In a pipetting head, a linear actuator strips the used tip by pressing on a pin in the tool, and this rod carries the push of up to 50 N over a stroke of 8 mm. Measured upward from the pin's head with the actuator drawn in, the rod passes a 5.1 mm hole from 30 to 38 mm and a 6.5 mm hole from 53 to 63 mm; the actuator's M3 male end starts at 89 mm, has 9.5 mm of thread, and its housing begins at 99 mm. From 63 to 97 mm the rod runs between a motor 42 mm wide, whose side is 3.8 mm from the rod's axis, and an upright plate 6 mm from it. The actuator is held by two screws, and lifts out upward with the rod on it. The rod's reach must be adjustable at assembly and then stay put, in dry indoor air, and 250 are needed a year.

The rod only pushes, so strength is no issue: 50 N on about 10 mm² at its weakest section, the cross hole, is 5 MPa. The guide hole settles the diameter. At 5 mm the rod has 0.05 mm a side in the lower hole, and it still leaves 1 mm of wall round an M3 thread.

It is turned from stainless bar, 95 mm long. The lower end is flat with a 0.5 mm chamfer, which finds the guide hole and sits on the pin's head. The upper end is tapped M3, 7 mm deep, and takes 6 mm of the actuator's thread. Turning the rod sets its reach, and a nut on the remaining thread locks it.

A 2 mm cross hole, 14 mm below the top, takes a bar for turning. It stays 9 mm above the upper plate even at full stroke, and it clears the bottom of the threaded hole. In the head, though, a bar that reaches past the motor swings less than 30° between motor and upright plate, and it needs 180° before it can be put in afresh. So the reach is set and locked with the actuator lifted out, and checked once it is back.

The model, in CadQuery:

```python
"""Push rod, upright. The top of the pin's head, from which the brief measures, is at z = 17."""

import cadquery as cq

PUSH_ROD_TOP = 112
EJECT_HEAD_Z = (14, 17)  # the ejector pin's head
PITCH = 0.5  # M3

low, top = EJECT_HEAD_Z[1], PUSH_ROD_TOP
rod = (
    cq.Workplane("XY", origin=(0, 0, low))
    .circle(2.5)
    .extrude(top - low)
    .faces("<Z")
    .chamfer(0.5)
)

# Blind thread; the tap drill runs on for two pitches.
rod = (
    rod.faces(">Z")
    .workplane(origin=(0, 0, top))
    .cboreHole(3 - PITCH, 3, 7, depth=7 + 2 * PITCH)
)

# for a tommy bar
tommy_hole = cq.Workplane("XZ", origin=(0, 0, top - 14)).circle(2 / 2).extrude(5, both=True)
rod = rod.cut(tommy_hole)

result = rod
```
